Close the gear side of a clear printer body, 50 a year. Positions are (x, z) in mm; depth runs outward from the body's rim. The 2 mm walls follow a barrel of radius 25.5 about (-40.5, 42), whose left side runs straight down to z 2 with a 5 mm corner, and a box to x 43.5, z 2 to 50. M2.5 threads: (-60.5, 7.5), (16, 44.5), (38.5, 25.8). An outer housing's M2.5 screws pass at (-14.3, 7.2) and (-14.3, 44.7). All five screws have 7.4 mm bosses in the body, level with the rim; 6 mm rod bosses at (-28, 6) and (5, 6) end 0.6 mm short of it. At the barrel's centre a 31 mm gear ends level with the rim; its 9 mm washer and spring pass outward. A 2 mm gear pin at (-27.1, 30) needs its end steadied. A sensor arm, 6 mm high, at depth 2.4 to 4.6, pivots on a 3 mm pin at (-16, 19), level, swinging 5° down and 2.5° up. Its board, x -54.5 to -38.5, z 7.5 to 27, enters from outside. The arm's lug for the board ends 0.3 mm inside the rim and dips to z 4.9 at x -49. An 11 mm spring, 3 N, presses the arm at x -26.5, depth 5.1. A 7 x 4 mm switch slider moves 3 mm about (8.5, 28).

Loads are small and the interfaces many, so I print the cover in clear resin and put every seat into one piece. A 2 mm plate follows the body's outline, and a 1.2 mm lip inside the walls locates it, with gaps for the bosses and the arm's lug. Three sunk M2.5 screws hold it.

The gear gets a recess 32 mm across and 0.8 mm deep, with a 10.5 mm hole for washer and spring. A 2.2 mm hole steadies the gear pin. The window follows the sensor board's shape with 1.3 mm to spare, so the arm goes in with its board fitted.

The pivot pin needs more than 2 mm of depth, so a 7 mm boss behind the plate gives it a hole 5 mm deep. Two blocks stand 20 mm from the pivot, 1.75 mm below and 0.87 mm above the level arm, which gives 5° and 2.5°. A ledge with a 3.2 mm peg holds the spring's upper end. The slider's slot is 10.6 x 4.6 mm.

CAD program (CadQuery, mm):

```python
"""Far cover. The body's rim, depth 0, lies at y 31.5, and depth runs toward +Y."""

from math import asin, atan2, cos, dist, pi, radians, sin, tan
import cadquery as cq


def polar(r, angle, about=(0, 0)):
    return about[0] + r * cos(radians(angle)), about[1] + r * sin(radians(angle))


WALL, SOLE = 2, 2
FAR, RIGHT = 33.5, 43.5
COVER_IN = FAR - WALL
SPOOL_Z = 42
BARREL_R = 25.5
TAKEUP = (-40.5, SPOOL_Z)
LEFT, FLOOR = TAKEUP[0] - BARREL_R, SOLE + WALL
BAY_TOP = 50
BOSS_D = 7
CLEAR_M25 = 2.9
SINK_M25 = 5.6
COVER_SCREWS = [(-60.5, 7.5), (16, 44.5), (38.5, 25.8)]
HOUSING_SCREWS = [(-14.3, 7.2), (-14.3, 44.7)]
PEEL_ROD = (-28, 6)
ENTRY_ROD = (5, 6)
MODULE = 0.5
PINION_TEETH = 12
CLUTCH_TEETH = 60
IDLER_ANGLE = -42
IDLER = polar(MODULE * (PINION_TEETH + CLUTCH_TEETH) / 2, IDLER_ANGLE, TAKEUP)
ARM_SPRING = (0.4, 4.4, 7, 16, 11)
WHEEL = (-50, 19)
PIVOT, ARM_Y, ARM_H, ARM_SWING, ARM_SPRING_AT = (-16, 19), (33.9, 36.1), 6, (-5, 2.5), (-26.5, 36.6)
SENSOR = [(-3.5, -10.5, 1), (3, -9.5, 2), (9.5, -1.5, 2), (9.5, 2.5, 2), (5, 6.5, 1.5), (-3.5, 7, 1)]
SWITCH = (8.5, 28)
SLIDER = (7, 4, 3)
SLIDER_TRAVEL = 3


def about(middle, size):
    return middle - size / 2, middle + size / 2


def side(y):
    """A side view at depth y; a negative extrusion runs toward +Y."""
    return cq.Workplane("XZ", origin=(0, y, 0))


def wrap(circles, y, grow=0):
    """The outline of a band laid anticlockwise round (x, z, r), drawn at depth y."""
    circles = [(x, z, r + grow) for x, z, r in circles]
    ahead = circles[1:] + circles[:1]
    ways = [atan2(b[1] - a[1], b[0] - a[0]) - asin((b[2] - a[2]) / dist(a[:2], b[:2])) for a, b in zip(circles, ahead)]

    def touch(c, way):
        return c[0] + c[2] * sin(way), c[1] - c[2] * cos(way)

    outline = side(y).moveTo(*touch(circles[0], ways[-1]))
    for here, there, come, go in zip(circles, ahead, ways[-1:] + ways, ways):
        turn = (go - come) % (2 * pi)
        outline = outline.threePointArc(touch(here, come + turn / 2), touch(here, go)).lineTo(*touch(there, go))
    return outline.close()


def block(xs, ys, zs):
    return cq.Workplane(origin=(xs[0], ys[0], zs[0])).box(
        xs[1] - xs[0], ys[1] - ys[0], zs[1] - zs[0], centered=False
    )


BARREL = [(LEFT + 5, SOLE + 5, 5), (TAKEUP[0] + BARREL_R - 5, SOLE + 5, 5), (*TAKEUP, BARREL_R)]


def room(inset, ys):
    """The inside of barrel and cell bay."""
    return (
        wrap(BARREL, ys[0], -inset)
        .extrude(ys[0] - ys[1])
        .union(block((TAKEUP[0], RIGHT - inset), ys, (SOLE + inset, BAY_TOP - inset)))
    )


arm_stops = (WHEEL[0] + 14, WHEEL[0] + 17)
down, up = ((PIVOT[0] - arm_stops[0]) * tan(radians(angle)) for angle in ARM_SWING)
seat_z = WHEEL[1] + ARM_H / 2 + ARM_SPRING[4]

bay = (
    block((TAKEUP[0], RIGHT), (COVER_IN - 5, FAR), (SOLE, BAY_TOP))
    .edges("(>Y and (>X or >Z)) or (>X and >Z)")
    .fillet(WALL)
    .cut(block((LEFT - 1, RIGHT + 1), (COVER_IN - 6, COVER_IN), (0, BAY_TOP + 1)))
)
cover = wrap(BARREL, COVER_IN).extrude(-WALL).union(bay)

# locating lip
lip_y = (COVER_IN - 1.2, COVER_IN)
bosses = COVER_SCREWS + HOUSING_SCREWS + [PEEL_ROD, ENTRY_ROD, (WHEEL[0], FLOOR + 1)]
lip = (
    room(WALL + 0.2, lip_y)
    .cut(room(WALL + 1.2, lip_y))
    .cut(side(COVER_IN).pushPoints(bosses).circle((BOSS_D + 3) / 2).extrude(WALL))
)
cover = cover.union(lip)

inside = side(COVER_IN)
outside = cq.Workplane("ZX", origin=(0, FAR, 0))  # local coordinates are (z, x)

# For ISO 10642 M2.5 screws
cover = (
    cover.copyWorkplane(outside)
    .pushPoints([(z, x) for x, z in COVER_SCREWS])
    .cskHole(CLEAR_M25, SINK_M25, 90, WALL)
)
cover = cover.copyWorkplane(inside).pushPoints(HOUSING_SCREWS).hole(CLEAR_M25, WALL)
cover = cover.cut(
    block(about(SWITCH[0], SLIDER[0] + SLIDER_TRAVEL + 0.6), (COVER_IN, FAR), about(SWITCH[1], SLIDER[1] + 0.6))
)

# Under the side housing: ways for clutch and encoder, and the arm's pivot, stops and spring seat
cover = (
    cover.copyWorkplane(inside)
    .pushPoints([TAKEUP])
    .cboreHole(10.5, MODULE * CLUTCH_TEETH + 2, 0.8, WALL)
)
cover = cover.copyWorkplane(inside).pushPoints([IDLER]).cskHole(2.2, 2.8, 90, WALL)
cover = cover.cut(
    wrap([(WHEEL[0] + x, WHEEL[1] + z, r) for x, z, r in SENSOR], COVER_IN, 1.3).extrude(-WALL)
)
cover = cover.union(side(COVER_IN).pushPoints([PIVOT]).circle(BOSS_D / 2).extrude(4.5))
cover = cover.copyWorkplane(outside).pushPoints([(PIVOT[1], PIVOT[0])]).cskHole(3.1, 3.7, 90, 5)
cover = (
    cover
    .union(block(arm_stops, (FAR, ARM_Y[1]), (WHEEL[1] - ARM_H / 2 + down - 3, WHEEL[1] - ARM_H / 2 + down)))
    .union(block(arm_stops, (FAR, ARM_Y[1]), (WHEEL[1] + ARM_H / 2 + up, WHEEL[1] + ARM_H / 2 + up + 3)))
    .union(block(about(ARM_SPRING_AT[0], 6), (FAR, ARM_SPRING_AT[1] + 3), (seat_z, seat_z + WALL)))
    .union(cq.Workplane(origin=(*ARM_SPRING_AT, seat_z)).circle(3.2 / 2).extrude(-1.5))
)

result = cover
```
